At the top of a crane's column, two cheeks hold the boom's pivots. The column is narrower than the space between the cheeks, and this piece bridges the difference on each side.

- Column: tube 150 mm deep and 120 mm across, 8 mm wall, outer corners R16.
- Cheeks: inner faces 170 mm apart, 137 mm deep at this level, flush with the column's back. Their lower edge is 65 mm below the column's top, and they run up past it.
- The lift cylinder tries to push the boom off the column. Each cheek pulls upward with up to 48 kN, in both rest and motion.
- The cheek is 15 mm thick.
- Permanent joint, outdoors, 50 a year.

The gap is (170 - 120) / 2 = 25 mm, so a plain 25 mm plate of S355 fills it exactly. Laser cutting gives the outline, and neither face needs machining.

The cheek's middle lies 32.5 mm outside the tube's wall, so its 48 kN also tries to peel the joint with 48 x 0.0325 = 1.6 kNm. Height is what resists that. The packer is 104 mm high, which turns the moment into a pair of forces of about 15 kN at its upper and lower edges. A strip only as high as the cheek's overlap would press much harder on the 8 mm wall.

It is 102 mm wide and starts where the tube's rear corner radius ends, so it lies flat all over. It stops 6 mm below the column's top, and its sides stay inside the cheek's edges. That leaves steps for the weld beads. The corners are R6.

The part in build123d (millimetres):

```python
"""Column packer. x runs forward from the crane's slewing axis, with the column's back at x = -92; y runs up, with the column's top at y = 1685."""

from functools import cache
from math import dist
from build123d import *

COLUMN_W = 120
COLUMN_TOP = 1685
HEAD_GAP = 170


def outline(*corners, on=Plane.XY):
    """A sketch through corners (x, y) or (x, y, radius)."""
    with BuildSketch() as sketch:
        points = [c[:2] for c in corners]
        area = sum(a[0] * b[1] - b[0] * a[1] for a, b in zip(points, points[1:] + points[:1]))
        Polygon(*points[::1 if area > 0 else -1], align=None)
        for r in sorted({c[2] for c in corners if len(c) == 3}):
            fillet([v for v in sketch.vertices() if any(c[2:] == (r,) and dist(c[:2], (v.X, v.Y)) < 1e-4 for c in corners)], r)
    return on * sketch.sketch


def oblong(x0, x1, y0, y1, r=0):
    return outline(*[(x, y, r) if r else (x, y) for x, y in ((x0, y0), (x1, y0), (x1, y1), (x0, y1))])


@cache
def make_column_packer():
    with BuildPart() as part:
        extrude(oblong(-76, 26, COLUMN_TOP - 110, COLUMN_TOP - 6, 6), (HEAD_GAP - COLUMN_W) / 2)
    return part.part


result = make_column_packer()
```
